On the deck of an indoor robot stand two 16 mm posts, 88 mm apart, with M6 threads in their tops. A support is wanted that rises from them to one end of a carrier beam and bears about 270 N of payload there, with the nudges of people loading goods. The beam is a channel 119 mm wide outside, sloping 5° down toward the front. Its M5 threads, in both cheeks, lie 11 and 31 mm ahead of the posts' axis and 77 and 75 mm above their tops. The tray on the beam begins about 97 mm above the posts. Customers remove the beam to fit their own, so its screws must stay within reach. Production is 800 a year.

A U of folded sheet does the job in one piece: its floor sits on the posts and its two cheeks stand outside the beam. Four M5 screws go in from the sides, where a key reaches them under the tray, and hold the cheeks flat on the beam. The inside is 119.75 mm wide, give or take 0.25 mm. An inside of 119 mm, the same as the beam, leaves no room for paint: about 0.07 mm on each of the four faces that meet makes it some 0.3 mm too tight. As it is, 0.2 to 0.7 mm remains between the painted parts, and the screws draw the cheeks in over that.

I use 3 mm DC01. Each post carries about 135 N, 17.4 mm from the nearer cheek; that is 2.35 N m over the 75 mm of floor beside the screw hole, or 21 MPa. The cheeks themselves are loaded mostly in their own plane.

The floor is 82 mm long, to stand firmly on the posts. The rear edge of each cheek leans forward 18° as it rises, since the beam's screws lie ahead of the posts and metal behind them would do nothing. The top edge follows the tray's slope, 0.5 mm below it, so that the tray rests on the beam alone. Laser-cutting and two folds need no special tool, and powder coating protects the steel.

The part in FreeCAD (millimetres):

```python
"""Pedestal.

It is drawn where it stands on the robot: z is up and +y is ahead. The posts' tops lie at z = 297 and their axis at y = -112.
The name front stands for the rear edge (y = -148), and back for the forward one (y = -66).
"""

import math
import FreeCAD as App
import Part
from FreeCAD import Vector

SIDES = (-1, 1)
CLEAR = {3: 3.4, 4: 4.5, 5: 5.5, 6: 6.6}  # clearance holes, ISO 273 medium
FAR = 400
TRAY_AT, TRAY_TILT = (0, -70, 394), 5
TRAY_T = 4
BEAM_HALF = 59.5
PEDESTAL_PLAY = 0.375  # between each cheek and the bare beam; two coats of paint take 0.14 of it
PEDESTAL_Z, PEDESTAL_Y, PEDESTAL_T, PEDESTAL_LEAN = 297, (-148, -66), 3, 19
PEDESTAL_POSTS = [(s * 44, -112) for s in SIDES]
PEDESTAL_SCREWS = [(y, -23) for y in (-29, -9)]

TRAY = App.Placement(Vector(*TRAY_AT), App.Rotation(Vector(1, 0, 0), -TRAY_TILT))


def on_tray(y, z):
    """A point of the side view in the carrier's own coordinates."""
    return TRAY.inverse().multVec(Vector(0, y, z))


half, (front, back) = BEAM_HALF + PEDESTAL_PLAY + PEDESTAL_T, PEDESTAL_Y


def block(half_width, bottom, radius):
    """A block up to FAR, with its two lower edges along y rounded."""
    box = Part.makeBox(2 * half_width, back - front, FAR - bottom, Vector(-half_width, front, bottom))
    edges = [e for e in box.Edges if e.BoundBox.YLength > 1 and e.CenterOfMass.z < bottom + 1]
    return box.makeFillet(radius, edges)


knee = PEDESTAL_Z + PEDESTAL_T + 5
reach = 85 * math.tan(math.radians(PEDESTAL_LEAN))  # the edge rises 89, so it leans 18 degrees
top = [TRAY.multVec(Vector(0, on_tray(y, TRAY_AT[2]).y, -TRAY_T - 0.5)) for y in (back, front + reach)]

# bent sheet
pedestal = block(half, PEDESTAL_Z, 5 + PEDESTAL_T).cut(block(half - PEDESTAL_T, PEDESTAL_Z + PEDESTAL_T, 5))

# side outline
outline = [(front, PEDESTAL_Z), (back, PEDESTAL_Z), (back, top[0].z), (top[1].y, top[1].z), (front, knee)]
points = [Vector(-half, y, z) for y, z in outline]
side = Part.Face(Part.makePolygon(points + points[:1])).extrude(Vector(2 * half, 0, 0))
side = side.makeFillet(4, [e for e in side.Edges if e.BoundBox.XLength > 1 and e.CenterOfMass.z > knee + 1])
pedestal = pedestal.common(side)

# holes for the posts and the tray's screws
holes = [Part.makeCylinder(CLEAR[6] / 2, 2 * FAR, Vector(x, y, -FAR)) for x, y in PEDESTAL_POSTS]
for y, z in PEDESTAL_SCREWS:
    holes.append(Part.makeCylinder(CLEAR[5] / 2, 2 * FAR, TRAY.multVec(Vector(-FAR, y, z)), Vector(1, 0, 0)))
pedestal = pedestal.cut(holes)

result = pedestal.removeSplitter()
Part.show(result)
```
